Two bowed spring washers work in series inside a connector's locking sleeve. This piece goes between them, so that neither can nest in the other.

- Springs: 11.9 mm outside, 8.5 inside, 0.35 thick steel, each bowed by 0.45 mm. Either may lie either way up and at any angle, so one can press on two edge points while the other presses along a line across the middle
- Slides 0.45 mm along an 8.3 mm barrel, within a 12.0 mm chamber
- Axial room: up to 1 mm
- Spring load 10 to 25 N in use; 445 N with the springs pressed flat
- Damp air, -55 to +85 °C
- 500,000 a year, dropped in without sorting or turning

A plain flat ring does the job and has no wrong way up. It is pierced and blanked from hard 301 stainless strip, whose cut edges need no plating.

Thickness is what counts. When the springs lie crosswise they try to bend the ring, and any bending takes away some of their force. At 0.6 mm it is (0.6 / 0.35)³, about five times as stiff as a spring of the same width, so it gives only a little.

The outside matches the springs at 11.9 mm and leaves 0.05 mm a side in the chamber. The 8.5 mm bore has 0.1 mm a side on the barrel, so the ring slides freely and still supports the springs over their full width.

The part in CadQuery (millimetres):

```python
"""Front washer."""

import cadquery as cq

SPRING_D = 11.9
WASHER_BORE, FRONT_WASHER_T = 8.5, 0.6
outer = SPRING_D
bore = WASHER_BORE
length = FRONT_WASHER_T

result = cq.Workplane("XY").circle(outer / 2).circle(bore / 2).extrude(length)
```
